The coil of a 120 V contactor is wound on a former that slips over the magnet's middle leg.
- Datum: the magnet's back, on which the former stands; x runs across the magnet's three legs, y along their depth.
- Middle leg: 14 mm in x, 16 in y. The outer legs begin at x = 16.
- Winding: 1,500 turns of 0.25 mm wire in layers, then 2 mm of cast resin, flush with the former's outside.
- Two legs of the housing press down at height 25. Each covers x = -6 to 6, y = 8.2 to 15, one on either side.
- A silicone pad under the magnet, squeezed by 0.2 mm, pushes magnet and former up against these legs.
- Armature: 16 mm deep in y. Its middle leg dips into the bore; its back comes down to height 26.
- Two brass solder tags, 0.8 mm thick, at x = 11, y = 13.5 and -13.5. Each has a dovetail 4 mm long, whose neck is at height 30.
- It must survive soldering, a warm coil, and not feed a fire.
- 3,000 a year.

The former insulates the wire from the iron, and it also passes the housing's pressure down to the magnet. So it fills the whole height of 25 mm at the parting. From there the flanges thin out, and at the legs' inner edges the top lies 0.09 mm lower. The pad under the magnet lifts it that far, and keeps 0.11 mm of its squeeze.

The bore is 14.4 x 16.4 mm in the middle, 0.2 mm clear of the leg all round, and opens toward both ends. Two slides that meet halfway form it, and each needs that taper to leave. The barrel's wall is about 1.6 mm.

Flanges of 31.4 x 34 mm clear the outer legs by 0.3 mm. They are 1.4 mm thick at the parting and leave 22.2 mm between them. Across the magnet the space is 6.8 mm deep: 4.8 for wire, 2 for resin.

The tags are moulded into two posts on the upper flange, where the dovetails can't pull out. The posts start at x = 7.75 and y = 11.5, clear of the housing's legs and of the armature.

I injection mould it in PBT with 30% glass, grade V0. It stays stiff beside a warm coil, bears brief soldering and puts itself out.

The part in FreeCAD (millimetres):

```python
"""Coil bobbin."""

import FreeCAD as App
import Part
from FreeCAD import Vector
from math import radians, tan

DRAFT, FINE_DRAFT = 1, 0.6
PLAY = 0.2
MAGNET_STACK = 16
MAGNET_WINDOW = (7, 16)
COIL_W = 31.4
COIL_L = 34
COIL_H = 25
COIL_WALL = 1.4
COIL_TAGS = [(11, -13.5), (11, 13.5)]
TAG_T, TAG_W, TAG_H, TAG_STEM, TAG_EYE = 0.8, 5, 9, (2.6, 3.8, 4), (2.5, 6)  # stem: neck, foot and length; eye: diameter and height
TAG_POST, TAG_SLOT = (6.5, 4, 5), 1  # the eye is drawn out to take two wires
BOBBIN_PLAY = 0.2

ORIGIN, X, Y, Z = Vector(0, 0, 0), Vector(1, 0, 0), Vector(0, 1, 0), Vector(0, 0, 1)


def mid(size, centre=0):
    """The span of that size about a centre."""
    return centre - size / 2, centre + size / 2


def block(u, v, w, r):
    """A box over three spans, with its upright edges rounded."""
    box = Part.makeBox(u[1] - u[0], v[1] - v[0], w[1] - w[0], Vector(u[0], v[0], w[0]))
    return box.makeFillet(r, [e for e in box.Edges if abs(e.CenterOfMass.z - sum(w) / 2) < 1e-3])


def parted(u, w, length, draft):
    """A block along Y with draft both ways from a parting in its middle."""
    depth = length / 2
    d = depth * tan(radians(draft))
    half = Part.makeWedge(u[0], 0, w[0], w[0] + d, u[0] + d,
                          u[1], depth, w[1], w[1] - d, u[1] - d)
    return half.fuse(half.mirror(ORIGIN, Y)).removeSplitter()


def tag_post(width, length, height, r):
    """A post with rounded corners that narrows upward from z = 0."""
    d = height * tan(radians(DRAFT))
    a, b = width / 2 - r, length / 2 - r
    along = Part.makeWedge(-a, 0, -b - r, -b - r + d, -a, a, height, b + r, b + r - d, a)
    across = Part.makeWedge(-a - r, 0, -b, -b, -a - r + d, a + r, height, b, b, a + r - d)
    parts = [across.rotated(ORIGIN, X, 90)]
    for i, (x, y) in enumerate([(a, b), (-a, b), (-a, -b), (a, -b)]):
        corner = Part.makeCone(r, r - d, height, ORIGIN, Z, 90)
        parts.append(corner.rotated(ORIGIN, Z, 90 * i).translated(Vector(x, y, 0)))
    return along.rotated(ORIGIN, X, 90).multiFuse(parts).removeSplitter()


def tag_places(tags, height):
    return [App.Placement(Vector(x, y, height + TAG_POST[2]), App.Rotation(X, 90)) for x, y in tags]


def bobbin(leg, stack, width, length, height, wall, corner, flanges, tags):
    """A coil former round a core's middle leg, parted across Y, with flanges at these heights and a post for each tag."""
    former = parted(mid(leg + 2 * wall + 1), (PLAY, height - PLAY), stack + 2 * wall + 1, FINE_DRAFT)
    former = former.makeFillet(wall, [e for e in former.Edges
                                      if abs(e.CenterOfMass.y) > wall and e.BoundBox.ZLength > wall])
    for z in flanges:
        former = former.fuse(parted(mid(width), mid(wall, z), length, FINE_DRAFT)).removeSplitter()
    roots = [e for e in former.Edges
             if abs(e.CenterOfMass.x) < (leg + 3 * wall) / 2
             and abs(e.CenterOfMass.y) < (stack + 3 * wall) / 2
             and wall / 2 < e.CenterOfMass.z < height - wall / 2
             and e.BoundBox.ZLength < wall]
    former = former.makeFillet(wall / 4, roots)
    former = former.common(block(mid(width), mid(length), (0, height), corner))

    # the bore widens from its middle to both ends
    bore = parted(mid(leg + 2 * BOBBIN_PLAY), mid(stack + 2 * BOBBIN_PLAY), height, -FINE_DRAFT)
    former = former.cut(bore.rotated(ORIGIN, X, 90).translated(Vector(0, 0, height / 2)))

    post = tag_post(TAG_POST[0], TAG_POST[1], height + TAG_POST[2] - flanges[-1], 1)
    for x, y in tags:
        former = former.fuse(post.translated(Vector(x, y, flanges[-1]))).removeSplitter()
    tag = make_coil_tag()
    for place in tag_places(tags, height):
        former = former.cut(tag.transformed(place.toMatrix()))
    return former.removeSplitter()


def make_coil_tag():
    """Its dovetail is moulded into a bobbin's post; the winding's lead-out is soldered round its neck, and the wires in its eye."""
    neck, foot, length = TAG_STEM
    bottom = -TAG_T / 2
    stem = Part.Face(Part.makePolygon([
        Vector(-neck / 2, 0, bottom),
        Vector(-foot / 2, -length, bottom),
        Vector(foot / 2, -length, bottom),
        Vector(neck / 2, 0, bottom),
        Vector(-neck / 2, 0, bottom),
    ])).extrude(Vector(0, 0, TAG_T))
    stem = stem.makeFillet(0.5, [e for e in stem.Edges
                                 if abs(e.CenterOfMass.y + length) < 1e-3 and abs(e.CenterOfMass.z) < 1e-3])
    tag = block(mid(TAG_W), (0, TAG_H), mid(TAG_T), 0.5).fuse(stem).removeSplitter()

    r = TAG_EYE[0] / 2
    low, high = mid(TAG_SLOT, TAG_EYE[1])
    eye = Part.Wire([
        Part.LineSegment(Vector(r, low, bottom), Vector(r, high, bottom)).toShape(),
        Part.Arc(Vector(r, high, bottom), Vector(0, high + r, bottom), Vector(-r, high, bottom)).toShape(),
        Part.LineSegment(Vector(-r, high, bottom), Vector(-r, low, bottom)).toShape(),
        Part.Arc(Vector(-r, low, bottom), Vector(0, low - r, bottom), Vector(r, low, bottom)).toShape(),
    ])
    return tag.cut(Part.Face(eye).extrude(Vector(0, 0, TAG_T)))


flanges = (COIL_WALL / 2, COIL_H - COIL_WALL / 2)

result = bobbin(2 * MAGNET_WINDOW[0], MAGNET_STACK, COIL_W, COIL_L, COIL_H, COIL_WALL, COIL_WALL, flanges, COIL_TAGS)
Part.show(result)
```
